Four charge lamps on a circuit board must be seen from outside a drone's battery, through a row of 1.6 mm holes at 3 mm pitch in the 1 mm end wall of its cap. From the wall's inner face it is 4.8 mm to the board, and a push button's flange, 8.4 mm across, moves just inside the wall with its centre 5.4 mm below the row of holes and 0.15 mm of play to every side. There is no load beyond a fingertip; use is outdoors at 0 to 40 °C, and the yearly need is 60,000 sets.

Four loose light guides would mean four tiny parts to place by hand, so I join them on one bar and mould the whole in clear PC. The bar is 12 x 2 x 1.2 mm and is glued to the wall's inner face. The button's flange comes within 1.2 mm of the row's centreline and the bar takes up 1.0 mm, so 0.2 mm stays free with both centred.

Each guide is 1.3 mm thick, which gives 0.15 mm of play all round in its hole and lets all four enter together. With the bar 0.15 mm low and the button 0.15 mm high, the flange would rub on the bar, so the bar is held up, its guides against the tops of their holes, while the glue sets. That leaves 0.35 mm, and 0.2 mm with the button at its highest. Outward they are 1 mm long and end flush with the wall. Inward they reach 3 mm from the wall's face and stop 1.8 mm short of the board, which leaves room for the lamps. The gate is at the bar's end, away from the faces that the light passes through.

The model, in build123d:

```python
"""Gauge lens. Four light guides on a bar, for the charge lamps; z = 0 is the wall's inner face, and z points outward."""

from build123d import *

WALL = 1.0
GAUGE_D = 1.6
GAUGE_PITCH = 3

with BuildPart() as lens:
    Box(4 * GAUGE_PITCH, 2, 1.2, align=(Align.CENTER, Align.CENTER, Align.MAX))
    with GridLocations(GAUGE_PITCH, 0, 4, 1):
        Cylinder(GAUGE_D / 2 - 0.15, WALL, align=(Align.CENTER, Align.CENTER, Align.MIN))
        Cylinder(GAUGE_D / 2 - 0.15, 3, align=(Align.CENTER, Align.CENTER, Align.MAX))

result = lens.part
```
